This is the body of a 14 Nm servo motor. It holds the stator core and, together with the mounting flange, sheds about 310 W in still air at 40 °C. Measure from its front face, z = 0; the rear face is at 200. The steel core is 125.22 mm across and fills z = 40 to 170; it passes 42 Nm to the body, with the core at 120 °C and the body at 110 °C. Each end cap has a spigot of 130.93, 8 long, with an O-ring of 2 mm cord. Eight M6 screws enter 15 mm in front, at (±60.5, ±41) and (±41, ±60.5), and four enter 11 mm behind, at (±58.5, ±41). Four M10 mounting bolts lie on a 165 circle on the diagonals, and their heads need access just behind the front cap. Stay within the caps' 142 mm square. Our boring bar reaches 125 mm. Quantity: 3,000 a year.

The body has the same section from end to end and needs ribs, which suits an extrusion in 6063-T6: it conducts heat well, and the ribs come free with the die. Each side has six ribs beside a flat band, and the corners are hollowed to R11 round the bolts' axes. The front 33 mm of the corners are turned down to 157 across for the bolt heads.

The seat is 125 mm, so the core goes in with 0.22 of interference. Heat takes 0.11 of that, and the rest carries the torque by friction. The wall is 8 mm at the bands, and cold hoop stress is about 0.22 / 125 × 70,000 = 123 MPa.

From the rear the bar passes 30 mm of 131 bore and reaches 94 mm of seat. The front 36 mm are bored from the other end, 0.06 wider, so that no step catches the core.

The part in build123d (millimetres):

```python
"""Housing."""

from math import cos, radians, sin, tan
from build123d import *

FLANGE_T = 12
MOUNT_PCD = 165
TIE_U = 60.5
TIE_V = 41
TIE_D = 6
LEAD = 0.5  # radial depth of the bore's lead-ins, which are three times as long
REGISTER_D = 131
HOUSING_L, BAND_U, BAND_HALF = 200, 70.5, 19
RIB_U, RIB_FIRST, RIB_PITCH, RIB_TIP, RIB_ROOT = 70, 25, 6.2, 2.2, 3
GROOVE_FLOORS = (67.8, 66, 65.2, 66.5)  # from the band outward; the last leaves 3 of wall beside the screws
HORN_U, HORN_V, HORN_R, HORN_FOOT_V = 69.2, 54, 1.1, 44.6
CHANNEL_R, FLUTES, FLUTE_STEP, FLUTE_SPAN, FLUTE_DEPTH = 11, 9, 15, 9, 0.45
RELIEF_D, RELIEF_L, RELIEF_CONE = 157, 33, 14  # room for the mounting bolts' heads
RAW_BORE_D, COUNTERBORE_L, STOP_D, STOP_L = 122, 9, 124, 0.7  # the core stops on a conical shoulder
SEAT_L, SEAT_EASE = 94, 0.06  # beyond SEAT_L the core's seat is a little wider, so that the core meets no edge on its way in
TIE_THREAD, TIE_DRILL = 18, 22
STATOR_D = 125
SHEET_T = 0.5
SHEETS = 260
STACK_AT = 52
STACK_L = SHEETS * SHEET_T
STACK_END = STACK_AT + STACK_L
REAR_TIE_U = 58.5
REAR_TIE_V = 41


def polar(r, angle):
    return r * cos(radians(angle)), r * sin(radians(angle))


def turned(point, angle):
    a = radians(angle)
    return point[0] * cos(a) - point[1] * sin(a), point[0] * sin(a) + point[1] * cos(a)


def section(points):
    """A half section through the axis, from (r, z) points."""
    with BuildSketch(Plane.XZ) as sketch:
        Polygon(*points, align=None)
    return sketch.sketch


MOUNT_SPOTS = [polar(MOUNT_PCD / 2, 45 + 90 * k) for k in range(4)]
TIE_SPOTS = [turned((TIE_U, side * TIE_V), 90 * k) for k in range(4) for side in (-1, 1)]
REAR_TIE_SPOTS = [(i * REAR_TIE_U, j * REAR_TIE_V) for i in (-1, 1) for j in (-1, 1)]


def housing_octant():
    """The profile from a band's edge to the diagonal: (x, y) corners, and (mid, end) for arcs."""
    path = [(BAND_U, BAND_HALF), (GROOVE_FLOORS[0], BAND_HALF + 0.8)]
    for k in range(3):
        v, tip = RIB_FIRST + k * RIB_PITCH, RIB_TIP / 2
        path += [(GROOVE_FLOORS[k], v - RIB_ROOT / 2), (RIB_U - tip, v - tip), ((RIB_U, v), (RIB_U - tip, v + tip)), (GROOVE_FLOORS[k + 1], v + RIB_ROOT / 2)]
    path.append((GROOVE_FLOORS[3], HORN_FOOT_V))
    (cx, cy), flank = MOUNT_SPOTS[0], -32
    on = lambda x, y, r, a: (x + polar(r, a)[0], y + polar(r, a)[1])
    path += [on(HORN_U, HORN_V, HORN_R, flank), (on(HORN_U, HORN_V, HORN_R, flank + 82), on(HORN_U, HORN_V, HORN_R, flank + 164))]
    a = 225 + FLUTE_STEP * (FLUTES // 2) + 22
    path.append(on(cx, cy, CHANNEL_R, a))
    for k in range(FLUTES // 2, -1, -1):
        middle = 225 + k * FLUTE_STEP
        edge, end = middle + FLUTE_SPAN / 2, middle - FLUTE_SPAN / 2
        path.append((on(cx, cy, CHANNEL_R, (a + edge) / 2), on(cx, cy, CHANNEL_R, edge)))
        if k:
            path.append((on(cx, cy, CHANNEL_R + FLUTE_DEPTH, middle), on(cx, cy, CHANNEL_R, end)))
        a = end
    return path, on(cx, cy, CHANNEL_R + FLUTE_DEPTH, 225)


def housing_profile():
    """The extruded section: a band, six ribs and two horns on each side."""
    path, corner = housing_octant()
    with BuildLine() as octant:
        here = path[0]
        for step in path[1:]:
            if isinstance(step[0], tuple):
                ThreePointArc(here, *step)
                here = step[1]
            else:
                Line(here, step)
                here = step
    with BuildLine() as quarter:
        Line((BAND_U, -BAND_HALF), path[0])
        add(octant.line)
        ThreePointArc(here, corner, here[::-1])
        mirror(octant.line, about=Plane(origin=(0, 0, 0), z_dir=(1, -1, 0)))
    with BuildSketch() as profile:
        make_face([edge.rotate(Axis.Z, 90 * k) for k in range(4) for edge in quarter.edges()])
        Circle(RAW_BORE_D / 2, mode=Mode.SUBTRACT)
    return profile.sketch


def tapped(d, pitch, thread, drill):
    """A blind tapped hole from z = 0 down: thread at its major diameter, tap drill, point."""
    core = (d - pitch) / 2
    with BuildPart() as hole:
        revolve(section([(0, 0), (d / 2, 0), (d / 2, -thread), (core, -thread), (core, -drill), (0, -drill - core * tan(radians(20)))]), Axis.Z)
    return hole.part


seat_from, seat_to, register, raw = STACK_AT - FLANGE_T, STACK_END - FLANGE_T, REGISTER_D / 2, RAW_BORE_D / 2
profile, tie_hole, eased = housing_profile(), tapped(TIE_D, 1, TIE_THREAD, TIE_DRILL), (STATOR_D + SEAT_EASE) / 2
with BuildPart() as housing:
    extrude(profile, amount=HOUSING_L, dir=(0, 0, 1))
    relief = RELIEF_D / 2
    revolve(section([(relief, 0), (relief + RELIEF_CONE, 0), (relief + RELIEF_CONE, RELIEF_L + RELIEF_CONE), (relief, RELIEF_L)]), Axis.Z, mode=Mode.SUBTRACT)
    revolve(section([(raw - 1, 0), (register + LEAD, 0), (register, 3 * LEAD), (register, COUNTERBORE_L), (STOP_D / 2, COUNTERBORE_L), (STOP_D / 2, seat_from - STOP_L),
                     (eased, seat_from), (eased, seat_to - SEAT_L), (STATOR_D / 2, seat_to - SEAT_L),
                     (STATOR_D / 2, seat_to - 3 * LEAD), (STATOR_D / 2 + LEAD, seat_to), (register, seat_to),
                     (register, HOUSING_L - 3 * LEAD), (register + LEAD, HOUSING_L), (raw - 1, HOUSING_L)]), Axis.Z, mode=Mode.SUBTRACT)
    with Locations(*[Location((x, y, 0), (180, 0, 0)) for x, y in TIE_SPOTS], *[(x, y, HOUSING_L) for x, y in REAR_TIE_SPOTS]):
        add(tie_hole, mode=Mode.SUBTRACT)

result = housing.part
```
